The image computer of a small drone sits behind the equipment bay, where no hand reaches. It has to slide forward into the empty bay and come down through the belly on this part.

Datum: centre line, and the front face of the first frame; y runs aft.

- First frame, 3 thick: a 58 wide window with side notches at the part's level, 66.5 across and 3.5 high.
- Second frame: front face at y 113, 3 thick, with a slot 24.2 × 3.2.
- Two posts with M3 threads end on the part's upper face at (±37, −9); screws come from below.
- Computer: 140 g, 56 × 86, on top, with M3 threads at (±23, 22) and (±23, 94).
- Another tray, 50 wide and at the same level, ends at y −7.
- Belly opening: 153 wide, from y −140.5 to −5.5.
- 60 a year.

Length decides this part, because it must drop through an opening 135 long. From ears to tab it measures 133.5.

It is laser-cut from 3 mm birch plywood, which runs in the 3.5 notches with half a millimetre to spare. The body is 66 wide, so 4 mm of each edge rests in a notch beside the window.

At the rear a 24 wide tab enters the second frame. Its end narrows to 18, so that it finds the slot out of sight. The tab holds the back down without a screw there.

Two ears in front reach the posts, where screws can be turned from the bay. Between them the edge stays at y −6.5, half a millimetre clear of the neighbouring tray.

The computer is screwed from below through four 3.4 holes. A 30 × 56 window lightens the middle.

The part in CadQuery (millimetres):

```python
"""Computer tray. Its tab enters the second frame, and its ears are screwed up against two posts; it slides forward into the equipment bay once that is empty.

Here y runs aft from the drone's nose: the datum, the first frame's front face, is at y = 610 (REAR_FRAME), and the second frame's at 723 (AFT_FRAME). The underside is z = 0.
"""

import cadquery as cq

PLY = 3
SLIDE_PLAY = 0.5
CLEARANCE = {3: 3.4, 4: 4.5, 5: 5.5}
REAR_FRAME = 610
AFT_FRAME = 723
STACK_ENDS = (471, 603)
COMPUTER_TRAY_HALF, SLIDE_TAB, TRAY_EAR = 33, (24, 7), (37, 601)  # the computer slides out on its tray
COMPUTER_HOLES = (46, 72)
COMPUTER_Y = 668


def grid(pitch, y=0):
    return [(sx * pitch[0] / 2, y + sy * pitch[1] / 2) for sy in (-1, 1) for sx in (-1, 1)]


def pairs(*spots):
    return [(s * x, y) for x, y in spots for s in (1, -1)]


(x, y), half, long, front = TRAY_EAR, SLIDE_TAB[0] / 2, SLIDE_TAB[1], STACK_ENDS[1] + SLIDE_PLAY
edge = [(x - 10, front), (x - 5, y - 4.5), (x + 5, y - 4.5), (x + 5, REAR_FRAME - SLIDE_PLAY), (COMPUTER_TRAY_HALF, REAR_FRAME - SLIDE_PLAY), (COMPUTER_TRAY_HALF, AFT_FRAME),
        (half, AFT_FRAME), (half, AFT_FRAME + PLY), (half - 3, AFT_FRAME + long)]

window = (
    cq.Workplane("XY")
    .center(0, COMPUTER_Y)
    .rect(30, 56)
    .extrude(PLY)
    .edges("|Z")
    .fillet(6)
)

result = (
    cq.Workplane("XY")
    .polyline(edge + [(-x, y) for x, y in reversed(edge)])
    .close()
    .pushPoints(grid(COMPUTER_HOLES, COMPUTER_Y) + pairs(TRAY_EAR))
    .circle(CLEARANCE[3] / 2)
    .extrude(PLY)
    .cut(window)
)
```
